Please design the plate that closes the front equipment bay of our spraying drone from below. Datum: aircraft centre, x to the side, forward negative y.

It and the landing gear below it screw up to M4 threads in the rails (x ±123; y -90, -106, -138, -185) and cross members (x ±90; y -94, -268). The rails' outer faces are at x ±135. The tank's well begins at y -82 and the nose at y -280.

Two arm clamps, 40 x 50 mm, stand on it at (±121, -232.5), turned 32° forward of straight out. Each has four M4 through bolts, ±14 mm along the arm and ±20.5 mm across. The clamps are 40 mm high, and the same bolts hold the bay's upper deck, 1.5 mm thick, on top of them. An arm brings up to 74 N m of upward bending.

It also carries:
- a circuit board on M3 at x ±46, y -184 and -236
- flight controller mounts on M4 at x ±39, y -120 and -150
- a camera bracket below, on M4 at (±50, -250)

Two thin leads pass at (±66, -226). Spray that gets in must drain. We need 100 a year.

The arm clamps set the load. With the upper deck about 41.5 mm above, 74 N m pulls on this plate with 74 / 0.0415 = 1.8 kN. Four bolts share it, so each bears on 4 x 1.5 mm of sheet at about 75 MPa. That suits 1.5 mm 5052 aluminium, laser cut and anodised, with no bends.

The outline follows the rails at 270 mm wide, then spreads to a lobe under each clamp, about 306 mm over both. Corners are rounded to 5 mm. The edge at the tank is straight.

All screws and bolts that pass through get 4.5 mm holes. The board's standoffs press into 4.2 mm holes and the camera bracket's nuts into 5.4 mm holes, so nobody has to hold a nut inside the bay. The two leads get 10 mm holes for sealing grommets. Four 3 mm drains, two on each side, let water out.

The model, in OpenSCAD:

```openscad
// Front floor.

$fn = 96;

ARM_Z_UNUSED = undef;
WHEELBASE = 995;
FRONT_SPAN = 1090;
FRONT_SWEEP = 32;
CLEAR_4 = 4.5;
CLINCH_HOLE_3 = 4.2;
CLINCH_HOLE_4 = 5.4;
NUT_LINE = 12;
RAIL_X = 135;
RAIL_FRONT = -195;
LEG_TOP_Y = 122;
LEG_SCREW_PITCH = 32;
LEG_SCREWS = [LEG_TOP_Y - LEG_SCREW_PITCH / 2, LEG_TOP_Y + LEG_SCREW_PITCH / 2];
NOSE_Y = -280;
WELL_Y = 82;
RAIL_SCREWS = [RAIL_FRONT + 10, -WELL_Y - 8, -LEG_SCREWS[0], -LEG_SCREWS[1]];
CROSS_SCREWS = [-90, 90];
DECK_T = 1.5;
DECK_MARGIN = 4;
DECK_CORNER = 5;
CLAMP_AT = 500;
CLAMP_L = 40;
CLAMP_W = 50;
CLAMP_BOLTS = [for (x = [-14, 14], y = [-20.5, 20.5]) [x, y]];
PILOT_Y = -250;
YOKE_SCREWS = [[-50, 0], [50, 0]];
HUB_BOARD_Y = -210;
HUB_BOARD_SCREWS = [for (x = [-46, 46], y = [-26, 26]) [x, y]];
CONTROLLER_Y = -135;
CONTROLLER_FEET = [for (x = [-39, 39], y = [-15, 15]) [x, y]];
PILOT_HOLE = [66, -226];
FAN_HOLE = [-66, -226];
DRAIN_D = 3;
FRONT_DRAINS = [[60, -107], [72, -252]];
LEAD_GROMMET_D = 10;

// An outline from its right half.
function both_sides(half) =
    concat(half, [for (i = [len(half) - 1 : -1 : 0]) [-half[i].x, half[i].y]]);

// A point of the front right arm clamp, in plan.
function clamp_point(x, y) = [
    FRONT_SPAN / 2 + (x - CLAMP_AT) * cos(FRONT_SWEEP) + y * sin(FRONT_SWEEP),
    -WHEELBASE / 2 - (x - CLAMP_AT) * sin(FRONT_SWEEP) + y * cos(FRONT_SWEEP)
];

// Plan of the front bay: square at the tank, with a lobe over each arm clamp.
function deck_outline() =
    let (
        outer = CLAMP_L / 2 + DECK_MARGIN / 2,
        side = CLAMP_W / 2 + DECK_MARGIN,
        near = clamp_point(outer, side),
        far = clamp_point(outer, -side),
        root = clamp_point(0, side),
        waist = near.y + (root.y - near.y) * (near.x - RAIL_X) / (near.x - root.x),
        corner = near.x + (far.x - near.x) * (NOSE_Y - near.y) / (far.y - near.y)
    )
    both_sides([[RAIL_X, -WELL_Y], [RAIL_X, waist], near, [corner, NOSE_Y]]);

deck_screws = concat(
    [for (side = [-1, 1], y = RAIL_SCREWS) [side * (RAIL_X - NUT_LINE), y]],
    [for (x = CROSS_SCREWS, y = [-WELL_Y - NUT_LINE, NOSE_Y + NUT_LINE]) [x, y]]
);

clamp_bolts = both_sides([for (p = CLAMP_BOLTS) clamp_point(p.x, p.y)]);

// A polygon, rounded at its outer and inner corners.
module outline(points, radius) {
    offset(r = -radius) offset(delta = radius)
        offset(r = radius) offset(delta = -radius)
            polygon(points);
}

module holes(d, points) {
    for (p = points)
        translate(p) circle(d = d);
}

linear_extrude(DECK_T)
    difference() {
        outline(deck_outline(), DECK_CORNER);
        holes(CLEAR_4, concat(deck_screws, clamp_bolts));
        translate([0, HUB_BOARD_Y]) holes(CLINCH_HOLE_3, HUB_BOARD_SCREWS);
        translate([0, CONTROLLER_Y]) holes(CLEAR_4, CONTROLLER_FEET);
        translate([0, PILOT_Y]) holes(CLINCH_HOLE_4, YOKE_SCREWS);
        holes(LEAD_GROMMET_D, [PILOT_HOLE, FAN_HOLE]);
        holes(DRAIN_D, both_sides(FRONT_DRAINS));
    }
```
